- Top cross-member of an upright gantry. A linear guide module on its front face carries a hanging column sideways.
- Rests on two posts of 40 × 40 mm slotted aluminium profile, centred 1,000 mm to each side of the middle. Corner brackets use M8 slot nuts.
- Guide module: lies along the front face at mid-height. M5 nuts slide in a slot in its back and start 2 mm inside it. Its body needs a fixing at least every 300 mm over the middle 1,500 mm.
- Cable trough and brackets fasten at the rear and clips at the underside, at places settled late. The slot on top holds a slide strip for a cable chain.
- Each end takes a cap held by one central M8 screw.
- Travelling load: 12.3 kg. The beam alone may sag 3 mm at mid-span, since the module stiffens it.
- Needed: 100 a year, indoors.

Fittings whose places are settled late call for slots at the rear and underside, and the slide strip for one on top, so I use the posts' own 40 × 40 profile in 6063. It is sawn to 2,040 mm, and its ends finish flush with the posts' outer faces.

Its second moment of area is about 105,000 mm⁴. With free ends, 121 N at mid-span gives 121 × 1,960³ / (48 × 69,000 × 105,000) = 2.6 mm. The beam's own 36 N adds 5 × 36 × 1,960³ / (384 × 69,000 × 105,000) = 0.5 mm, which makes 3.1 mm, just over the 3 mm allowed. But the ends are bracketed to the posts. Clamped ends would take 121 × 1,960 / 8 + 36 × 1,960 / 12 = 35,500 N mm. The posts, 1,510 mm long and at worst hinged at the foot, give way a little and with stiff brackets hold back (3 / 1,510) / (3 / 1,510 + 2 / 1,960) = 66% of that, about 23 N m. If each corner holds back only 5 N m, mid-span rises by 5,000 × 1,960² / (8 × 69,000 × 105,000) = 0.3 mm, and the sag of 2.8 mm is inside the limit.

Six cross-holes of 5.5 mm, 300 mm apart from -750 to +750, take the module's screws from the rear. An M5 cap head is 8.5 mm wide and the slot mouth only 8.2, so each hole is opened to 9.5 mm through the slot's lips. The head then seats on the slot floor, 12.5 mm down, and a 35 mm screw reaches the module's nut. The core is tapped M8, 20 mm deep, at both ends for the caps.

CAD program (build123d, mm):

```python
"""Upper beam. z runs along it from one end, so its middle is at z = 1020; +y is the rear, and x is vertical."""

from build123d import *

PROFILE, PROFILE_CORE, PROFILE_VOID, PROFILE_VOID_PITCH = 40, 6.8, 6, 30  # 40 x 40, slot 8
HALF = PROFILE / 2
SLOT, SLOT_LIP, SLOT_ROOM, SLOT_DEPTH, SLOT_FLOOR = 8.2, 4.3, 20.4, 12.5, 11.2
POST_X = 1000
CORE_THREAD = 20
SPAN = 2 * POST_X - PROFILE
MODULE_SCREWS_X = range(-750, 751, 300)
CLEARANCE = {3: 3.4, 4: 4.5, 5: 5.5, 6: 6.6, 8: 9}
HEAD_HOLE = 9.5
Y = Vector(0, 1, 0)
Z = Vector(0, 0, 1)
BELOW = (Align.CENTER, Align.CENTER, Align.MAX)
CUT = Mode.SUBTRACT


def mirrored(half):
    """The whole outline from its half on +x."""
    return [*half, *((-p[0], *p[1:]) for p in reversed(half))]


def outline(points):
    """A sketch through (x, y) or (x, y, corner radius)."""
    with BuildSketch() as sketch:
        Polygon(*(p[:2] for p in points), align=None)
        for x, y, radius in (p for p in points if len(p) == 3):
            fillet(sketch.vertices().sort_by_distance((x, y, 0))[0], radius)
    return sketch.sketch


def facing(normal, points):
    return Locations(*(Plane(origin=p, z_dir=normal).location for p in points))


def drill(d, depth):
    Cylinder(d / 2, depth, align=BELOW, mode=CUT)


def frame_section():
    lip, floor = HALF - SLOT_LIP, HALF - SLOT_DEPTH
    slot = outline(mirrored([(SLOT_FLOOR / 2, floor, 1), (SLOT_ROOM / 2, floor + (SLOT_ROOM - SLOT_FLOOR) / 2, 1),
                             (SLOT_ROOM / 2, lip, 0.6), (SLOT / 2, lip), (SLOT / 2, HALF - 0.6), (SLOT / 2 + 1.2, HALF + 0.6)]))
    with BuildSketch() as section:
        RectangleRounded(PROFILE, PROFILE, 2)
        with PolarLocations(0, 4):
            add(slot, mode=CUT)
        Circle(PROFILE_CORE / 2, mode=CUT)
        with GridLocations(PROFILE_VOID_PITCH, PROFILE_VOID_PITCH, 2, 2):
            RectangleRounded(PROFILE_VOID, PROFILE_VOID, 1, mode=CUT)
    return section.sketch


length = SPAN + 2 * PROFILE
tapped_ends = [0, SPAN + 2 * PROFILE]
module_holes = True

with BuildPart() as bar:
    extrude(frame_section(), length)
    for end in tapped_ends:
        with facing(Z if end else -Z, [(0, 0, end)]):
            drill(8, CORE_THREAD)
    if module_holes:
        with facing(Y, [(0, HALF, length / 2 + x) for x in MODULE_SCREWS_X]):
            drill(CLEARANCE[5], PROFILE)
            drill(HEAD_HOLE, SLOT_LIP + 1)

result = bar.part
```
